Seal the joint between a flat aluminium plate and a printed nylon cover on a boat's electronics head, to IP65. The cover's rim may be slightly warped, and the plate is thin, so the seal must not push hard.

The plate is 248 mm long, 142 wide at the aft end and 124 at the fore end. With y forward from the steering axis, it runs from −150 to 98. Its sides draw in as far as y = −5 and are parallel from there; its corners have a radius of 8. The cover's sealing face runs all round, between 1.2 and 4 inside the plate's edge, with a skirt outside it. Four round lands, 8.4 across, hold this face 2.6 off the plate. They stand at x = ±58, y = −138 and x = ±50, y = 86, with screws through them. Round each land the face widens into a pad 17 square with rounded corners, centred 2 further out than the land in both x and y.

Four blocks, 14 long and 7 thick, stand on the plate along the sides at y = −95 and −18. Their outer faces are 4.3 inside the edge. The cover comes off for service. We need 100 a year, for fresh and salt water.

Low force on an uneven rim calls for sponge, not solid rubber. Closed-cell EPDM foam keeps water out of its own body and stands salt and weather. It is cut from flat sheet in one closed piece, so there is no joint to leak.

The sheet is 4 thick. The lands stop the cover at 2.6, a squeeze of 1.4 or 35%, which leaves room for the rim's warp without relying on how hard the screws are driven.

The strip starts 1.3 inside the plate's edge, just clear of the skirt, and is 5.7 wide. At the corners it widens into rings round the lands, with holes of 8.6. At the four side blocks it is cut back with 0.1 clearance. There it is still 2.9 wide, enough to cover the sealing face.

CAD program (CadQuery, mm):

```python
"""Gasket."""

import math
import cadquery as cq

HEAD_AFT = -150
HEAD_WAIST = -5
HEAD_FORE = 98
HEAD_WIDE = 71
HEAD_SLIM = 62
HEAD_R = 8
COVER_WALL = 4
COVER_SKIRT = 1.2
GASKET_T = 4
GASKET_W = 7
LAND_D = 8.4
CORNER_SCREWS = [(58, -138), (50, 86)]
SIDE_SCREW_YS = (-95, -18)
LUG_L = 14
LUG_T = 7


def both(spots): return [(hand * x, y) for x, y in spots for hand in (1, -1)]


def head_half(y): return HEAD_SLIM + (HEAD_WIDE - HEAD_SLIM) * max(HEAD_WAIST - y, 0) / (HEAD_WAIST - HEAD_AFT)


SIDE_LEAN = math.degrees(math.atan((HEAD_WIDE - HEAD_SLIM) / (HEAD_WAIST - HEAD_AFT)))


def head_plate(inset=0.0):
    lean = math.radians(SIDE_LEAN)
    aft, fore = HEAD_AFT + inset, HEAD_FORE - inset
    wide, slim = head_half(aft) - inset / math.cos(lean), HEAD_SLIM - inset
    waist = HEAD_WAIST - inset * math.tan(lean / 2)
    reach = (200 + inset) * math.tan(lean / 2)  # the waist is hollow, so its radius grows inward
    bend_x, bend_y = slim + reach * math.sin(lean), waist - reach * math.cos(lean)
    return (
        cq.Workplane("XY")
        .moveTo(wide, aft)
        .lineTo(bend_x, bend_y)
        .tangentArcPoint((slim, waist + reach), relative=False)
        .lineTo(slim, fore)
        .lineTo(-slim, fore)
        .lineTo(-slim, waist + reach)
        .tangentArcPoint((-bend_x, bend_y), relative=False)
        .lineTo(-wide, aft)
        .close()
        .extrude(GASKET_T)
        .edges("|Z").edges("<Y or >Y").fillet(HEAD_R - inset)
    )


def side_places():
    """On the plate's edge at each side block, x pointing out."""
    return [
        cq.Location((hand * head_half(y), y, 0), (0, 0, 90 - hand * (90 - SIDE_LEAN)))
        for y in SIDE_SCREW_YS
        for hand in (1, -1)
    ]


def lug(play=0.0):
    return (
        cq.Workplane("XY")
        .center(-COVER_WALL - 0.3 - LUG_T / 2, 0)
        .box(LUG_T + 2 * play, LUG_L + 2 * play, GASKET_T, centered=(True, True, False))
        .edges("|Z")
        .fillet(1.5 + play)
    )


pads = cq.Workplane("XY").pushPoints(both(CORNER_SCREWS)).circle(8.5).extrude(GASKET_T)
holes = cq.Workplane("XY").pushPoints(both(CORNER_SCREWS)).circle(LAND_D / 2 + 0.1).extrude(GASKET_T)

gasket = head_plate(COVER_SKIRT + 0.1).cut(head_plate(GASKET_W)).union(pads).cut(holes)
for place in side_places():
    gasket = gasket.cut(cq.Workplane(obj=lug(0.1).val().moved(place)))

result = gasket
```
